Under the base of a 3D printer hangs an open steel box with mains wiring, and it needs a lid that comes off without taking down the box. Count x from the box's middle, depth forward from its rear wall's outer face, and height from its underside. The side walls are 319 apart outside and end at 55.3. A cross member at 57 covers everything deeper than 81; the front wall is at 99. A power supply enters from the front to a depth of 83, its terminals open on top; its side walls, with a bracket on the left one, stand at x = 41.8 to 44 and 157 to 158, and reach up to the cross member. The rear wall ends at 54.1 and has M3 threads at x = −135, 0 and 135, height 49.5, a cable tab 18 wide at x = −92 on its top edge, and a mains inlet up to 43.3. The lid must be earthed. 10,000 yearly.

With the cross member 1.7 above the walls, the lid has to slide in under it from behind, so it is a flat sheet. DC01, 1.2 thick, leaves 0.5 of play there. It is stamped, bent twice and powder coated.

The front edge runs 15 under the cross member, which holds it down without screws. A 5 mm slit and a notch at the right let the supply's side walls pass, and the tongue between them roofs the live terminals.

At the rear two lips fold down over the wall and take the three M3 screws. Between them a gap of 60 leaves the cable tab free. The lips end at a height of 44.5, just above the inlet. The sheet is 318 wide, so it stays within the box's sides.

A 4 mm hole takes a pressed-in M4 earth stud, because paint and loose contact would not make a safe earth. Stud and sheet are masked from the powder there, so that the earth lug lies on bare steel. The stud is 12 long and hangs 10.8 below the sheet, so the lid is first lowered behind the cross member, with the stud inside the rear wall, and then pushed forward.

CAD program (build123d, mm):

```python
"""Box cover. It slides in from behind; its tongues lie under the cross member, and the right one roofs the supply's terminals.

x and z count as in the brief; y points to the back, and the rear wall's outer face is at y = 461.2.
"""

import math
from build123d import *

UP = (0, 0, 1)
BACK = (0, 1, 0)
RIGHT = (1, 0, 0)
CLEAR = {3: 3.4, 4: 4.5, 5: 5.5}  # clearance holes
SKIN = 1.2
FRAME_L = 460
LEG_H = 65
PSU_L = 215
PSU_W = 115
PSU_RIGHT = 158
PSU_FRONT = 163
BOX_HALF = 159.5
BOX_Z = 8
BOX_H = LEG_H - BOX_Z
LID_PLAY, LID_FRONT, LID_LIP, LID_LIPS = 0.5, 365, 12, ((-150, -120), (-60, 150))
LID_Z = BOX_H - LID_PLAY - SKIN  # its underside
LID_SCREWS = [(x, 49.5) for x in (-135, 0, 135)]
LID_STUD = (40, 425)


def across(y):
    """A sketch plane for x and z, which extrudes toward the front."""
    return Plane.XZ.offset(-y)


def outline(*corners, mode=Mode.ADD):
    """Adds a polygon to the sketch; a third number is that corner's radius."""
    face = Face(Wire.make_polygon([corner[:2] for corner in corners]))
    for x, y, radius in (corner for corner in corners if len(corner) == 3):
        face = face.fillet_2d(radius, [min(face.vertices(), key=lambda v: math.hypot(v.X - x, v.Y - y))])
    add(face, mode=mode)


def holes(points, diameter):
    with Locations(*points):
        Circle(diameter / 2, mode=Mode.SUBTRACT)


def bend(centre, axis, length, start, end, thickness, radius=None):
    """A bend about the line from centre along axis, between the directions start and end."""
    centre, axis, start, end = map(Vector, (centre, axis, start, end))
    inner = centre + start * (radius or thickness)
    outer = inner + start * thickness
    section = Face(Wire.make_polygon([inner, outer, outer + axis * length, inner + axis * length]))
    revolve(section, Axis(centre, start.cross(end)), start.get_angle(end))


half, supply = BOX_HALF - LID_PLAY, PSU_FRONT + PSU_L + 2
left, right, root = PSU_RIGHT - PSU_W, PSU_RIGHT - 3, FRAME_L
with BuildPart() as cover:
    with BuildSketch(Plane.XY.offset(LID_Z)):
        outline((-half, LID_FRONT, 2), (left - 2, LID_FRONT, 2), (left - 2, supply, 2), (left + 3, supply, 2), (left + 3, LID_FRONT, 2), (right, LID_FRONT, 2), (right, supply, 2), (half, supply, 1),
                (half, root - SKIN, 2), *(corner for a, b in reversed(LID_LIPS) for corner in ((b, root - SKIN), (b, root), (a, root), (a, root - SKIN))), (-half, root - SKIN, 2))
        holes([LID_STUD], 4)
    extrude(amount=SKIN)
    for a, b in LID_LIPS:
        bend((a, root, LID_Z - SKIN), RIGHT, b - a, UP, BACK, SKIN)
        with BuildSketch(across(root + 2 * SKIN)):
            outline((a, LID_Z - SKIN), (a, LID_Z + SKIN - LID_LIP, 2), (b, LID_Z + SKIN - LID_LIP, 2), (b, LID_Z - SKIN))
            holes([(x, z) for x, z in LID_SCREWS if a < x < b], CLEAR[3])
        extrude(amount=SKIN)

result = cover.part
```
